This cap hides the screws in the middle of a robot mower's wheel and keeps mud off them. A mechanic must be able to pull it off and push it back many times, with no tool and no loose parts.

Along the wheel's axis, from the body's side wall:
- hub boss 36 mm across, ending at 95, with a groove 34.4 mm across from 86 to 90
- central screw head up to 107, on a washer 23 mm across
- five screw heads up to 87.3, between radius 25.7 and 36.3, on a ring of radius 38 whose face is at 84
- wheel ribs up to 81, which the cap must not touch
- tyre's side at 120, beyond which nothing may stand

Rain, mud, sun and stray knocks. 2,000 a year. It is a visible part.

The cap has to grip a plain groove, let go by hand and come from a simple mould. PA6 is tough and bends without cracking, so the grip is moulded in: a ring inside the cap, slit into six fingers with small barbs.

Each barb reaches 0.6 mm behind the boss's edge. Its holding side slopes at 45 degrees, so a firm pull lifts it out, and a longer slope leads it on. A finger is about 2.2 mm thick at its root and bends over 16 mm. It is curved across, so its inner corners lie 2.3 mm from the neutral line: 3 × 2.3 × 0.6 / 16² = 1.6 % strain. PA6 bears that again and again. The same give lets the barbs strip off the core, with no slide in the mould, but only where the fingers have room to bend outward. So the core's middle must be a separate pin, which first travels 23 mm with the cap, out of the steel around the fingers; then the cap is pushed off the pin. There the barbs give 0.8 mm, from radius 17.4 to the pin's 18.2: 3 × 2.3 × 0.8 / 16² = 2.2 %, once.

The outer skirt starts at radius 39, 1 mm outside the clamping ring, and stops at 81.3, just clear of the ribs. The inner ceiling at 107.5 clears the screw head, and the rounded top at 110 stays 10 mm inside the tyre's side.

CAD program (CadQuery, mm):

```python
"""Hub cap."""

import cadquery as cq

DRAFT = 1
HUB_GROOVE = (17.2, 86, 90)

hook = HUB_GROOVE[2] - 0.1
points = [
    (39, 81.3), (41.5, 81.3), (41.2, 100), (24, 110), (0, 110), (0, 107.5), (18, 107.5),
    (18.2, hook + 0.2), (17.4, hook - 0.6), (17.4, hook - 1.3), (18.6, hook - 4.5), (19.9, hook - 4.5),
    (20.2, 107.5), (23, 107.5), (38.7, 98),
]
profile = cq.Sketch().polygon(points + points[:1])
for u, v, radius in ((41.2, 100, 8), (24, 110, 30), (38.7, 98, 5)):
    profile = profile.reset().vertices(cq.selectors.NearestToPointSelector((u, v, 0))).fillet(radius)
profile = profile.reset()

part = cq.Workplane("XZ").placeSketch(profile).revolve(360, (0, 0, 0), (0, 1, 0))

# six fingers, whose 45 degree barbs let the cap be pulled off
slots = (
    cq.Workplane("XY", origin=(0, 0, 80))
    .polarArray(19, 0, 360, 6)
    .rect(6, 3.5)
    .extrude(25, taper=DRAFT)
)

result = part.cut(slots)
```
